Something has to keep the front lens of a pocket monocular in its tube. The lens is a cemented doublet, 21 mm across, about 5 g, with a convex front of 48 mm radius. Take z = 0 where a 20 mm circle touches that face, and z outward. The tube has an M22 x 0.5 thread from z -0.2 to 2.9, then a plain 22.1 mm bore to its open end at z 7.4.

All 20 mm must stay clear for light. Clamp the lens lightly, since hard pressure strains the glass, but hold it in a fall of 1000 g, about 46 N. The part faces the sun and is in plain view. It is fitted once, from the front, by hand. 50,000 a year.

A threaded ring lets the assembler feel a light pressure and then lock it with a dab of lacquer. It is turned from 6061-T6 tube, since bar would waste most of its section as chips, and anodised black because it sits in the sun beside the lens.

The bore is 20 mm, the full clear aperture, and its inner edge touches the lens on that circle. From the bore to the crests of the M22 thread the ring is 1 mm thick, and under the thread's roots 0.7 mm.

A length of 3 mm fills the tube's thread, far more than 46 N needs, and keeps so thin a ring from tilting as it starts. The leading edge is chamfered by 0.2 mm for the same reason. Two slots across the front face, 1 mm wide and 0.4 mm deep, take a flat key.

The part in FreeCAD (millimetres):

```python
"""Objective ring."""

import FreeCAD as App
import Part
from FreeCAD import Vector

APERTURE = 20
MOUTH_THREAD = 22
BREAK = 0.2
OBJECTIVE_RING_L = 3
KEY_SLOT_W, KEY_SLOT_DEPTH = 1, 0.4

body = Part.makeCylinder(MOUTH_THREAD / 2, OBJECTIVE_RING_L)
bottom_edges = [
    e for e in body.Edges
    if isinstance(e.Curve, Part.Circle) and abs(e.Curve.Center.z) < 1e-6
]
body = body.makeChamfer(BREAK, bottom_edges)
ring = body.cut(Part.makeCylinder(APERTURE / 2, OBJECTIVE_RING_L))

key_slot = Part.makeBox(
    2 * MOUTH_THREAD, KEY_SLOT_W, 2 * KEY_SLOT_DEPTH,
    Vector(-MOUTH_THREAD, -KEY_SLOT_W / 2, OBJECTIVE_RING_L - KEY_SLOT_DEPTH),
)

result = ring.cut(key_slot)
Part.show(result)
```
